We need a plate that clamps one strand of a toothed belt against a jaw, so that the belt pulls a slide. There are three in each machine, 900 a year.

The belt is HTD 3M, 15 mm wide, with teeth 1.2 mm high on a 3 mm pitch. The teeth face your plate. The jaw behind the belt is 24 mm along the belt and 26.5 mm across it. It has two M3 threads on its cross centre line, 9.75 mm to one side of its middle and 10.25 mm to the other, and the belt runs midway between them. The screws come through your plate.

The worst pull is 209 N, in either direction. The belt's other strand runs 17 mm away on the toothed side, and plate and screw heads must clear it.

Friction alone shouldn't carry 209 N on a smooth belt, so the plate has grooves that take the teeth. Over the jaw's 24 mm there is room for eight, which leaves 26 N a tooth.

The grooves are 2 mm wide and 1.2 mm deep and run right across, so a ball mill cuts them in straight passes. Aluminium 6061 plate suits that, and 900 a year doesn't pay for a special tool.

At 4 mm thick the plate keeps 2.8 mm behind the grooves. With a 3 mm screw head it takes 7 mm of the 17 mm gap. The two 3.4 mm holes stand 20 mm apart, which leaves 0.8 mm between each hole and the belt's edge, so the screws squeeze the belt from both sides without piercing it. The outline matches the jaw.

CAD program (build123d, mm):

```python
"""Grip plate. Its HTD 3M grooves take eight teeth of the belt"""

import itertools
import math
from typing import NamedTuple
from build123d import *

PITCH = {3: 0.5, 4: 0.7, 5: 0.8, 6: 1.0}  # ISO 261 coarse
TAP_DRILL = {3: 2.5, 4: 3.3, 5: 4.2, 6: 5.0}
CLEARANCE = {3: 3.4, 4: 4.5, 5: 5.5, 6: 6.6}  # ISO 273 medium
COUNTERBORE = {3: 6.2, 4: 8.0, 5: 9.5, 6: 11.0}
SUNK_HEAD = {3: (6.72, 2), 4: (8.96, 2.5), 5: (11.2, 3)}  # ISO 10642: across, key
DRILL_ANGLE = 140
LEAD_IN = 0.4
BLOCK_H = 16
BELT_PITCH = 3
BELT_MID = 3
TOOTH_H = 1.2
JAW_SIZE = (24, 8, 26.5)
GRIP_SCREW_AT = 10
GRIP_T = 4
DOWN = (0, 0, -1)


def grid(*rows):
    """Every combination of the given coordinates; a single number is a row of one."""
    return list(itertools.product(*(row if isinstance(row, (tuple, list)) else (row,) for row in rows)))


def evenly(count, pitch, middle=0):
    return [middle + (k - (count - 1) / 2) * pitch for k in range(count)]


def rectangle(x0, x1, y0, y1, r=0):
    return [(x0, y0, r), (x1, y0, r), (x1, y1, r), (x0, y1, r)]


def centred(size, at=(0, 0), r=0):
    return rectangle(at[0] - size[0] / 2, at[0] + size[0] / 2, at[1] - size[1] / 2, at[1] + size[1] / 2, r)


def sketch_of(corners, *voids, on=Plane.XY):
    """A sketch through corners (x, y) or (x, y, radius), less any voids."""
    with BuildSketch(on) as sketch:
        for outline in (corners, *voids):
            with BuildSketch(mode=Mode.ADD if outline is corners else Mode.SUBTRACT) as loop:
                Polygon(*(p[:2] for p in outline), align=None)
                for x, y, r in (p for p in outline if len(p) > 2 and p[2]):
                    fillet(loop.vertices().sort_by_distance((x, y, 0))[0], r)
    return sketch.sketch


def turned(profile, mode=Mode.ADD):
    """Revolves a half section (radius, height) about the z axis."""
    revolve(sketch_of(profile, on=Plane.XZ), axis=Axis.Z, mode=mode)


class Holes(NamedTuple):
    """A pattern of like holes: where they start, the way they go in, and how far the full size reaches."""
    kind: str
    d: float
    at: list
    into: tuple
    depth: float
    through: bool = True
    sunk: float = 0

    @property
    def drilled(self):
        """Diameter and depth of the drill's cylinder."""
        if self.kind == "tapped":
            return TAP_DRILL[self.d], self.depth + (0 if self.through else 3 * PITCH[self.d])
        if self.kind == "reamed":
            return round(self.d, 1) - 0.2, self.depth + (0 if self.through else 0.5)
        return self.d if self.kind == "plain" else CLEARANCE[self.d], self.depth


def clear(m, at, into, depth):
    return Holes("clearance", m, at, into, depth)


def hole_section(holes):
    """Half the section of one hole, from its mouth down."""
    d, deep = holes.drilled
    r, full = d / 2, holes.d / 2
    cone = math.tan(math.radians(90 - DRILL_ANGLE / 2))
    if holes.kind == "tapped" and holes.sunk:
        wide = CLEARANCE[holes.d] / 2
        wall = [(wide, 0), (wide, -holes.sunk), (full, (full - wide) * cone - holes.sunk), (full, -holes.depth)]
    elif holes.kind == "tapped":
        wall = [(full, 0), (full, -holes.depth)]
    elif holes.kind == "reamed":
        wall = [(full + LEAD_IN, 0), (full, -LEAD_IN), (full, -holes.depth)]
    elif holes.kind == "counterbored":
        wall = [(COUNTERBORE[holes.d] / 2, 0), (COUNTERBORE[holes.d] / 2, -holes.sunk), (r, -holes.sunk), (r, -deep)]
    elif holes.kind == "countersunk":
        wall = [(SUNK_HEAD[holes.d][0] / 2, 0), (r, r - SUNK_HEAD[holes.d][0] / 2), (r, -deep)]
    else:
        wall = [(r, 0), (r, -deep)]
    end = [(0, -deep)] if holes.through else [(r, -holes.depth), (r, -deep), (0, -deep - r * cone)]
    return [(0, 0), *wall, *end]


def drill(patterns):
    """Cuts patterns of holes into the piece that is being built."""
    for holes in patterns.values():
        with BuildPart() as cutter:
            turned(hole_section(holes))
        with Locations(*(Plane(p, z_dir=-Vector(holes.into)) for p in holes.at)):
            add(cutter.part, mode=Mode.SUBTRACT)


JAW_MID = BLOCK_H - JAW_SIZE[2] / 2
GRIP_SCREWS = evenly(2, 2 * GRIP_SCREW_AT, BELT_MID - JAW_MID)
JAW_OUTLINE = centred((JAW_SIZE[0], JAW_SIZE[2]), r=0.5)
GRIP_GROOVES = evenly(JAW_SIZE[0] // BELT_PITCH, BELT_PITCH)
GRIP_GROOVE_W = 2
GRIP_HOLES = {"jaw": clear(3, grid(0, GRIP_SCREWS, GRIP_T), DOWN, GRIP_T)}

with BuildPart() as plate:
    extrude(sketch_of(JAW_OUTLINE), GRIP_T)
    with BuildSketch(Plane.XZ):
        with Locations(*grid(GRIP_GROOVES, GRIP_T)):
            SlotOverall(2 * TOOTH_H, GRIP_GROOVE_W, rotation=90)
    extrude(amount=JAW_SIZE[2] / 2, both=True, mode=Mode.SUBTRACT)
    drill(GRIP_HOLES)

result = plate.part
```
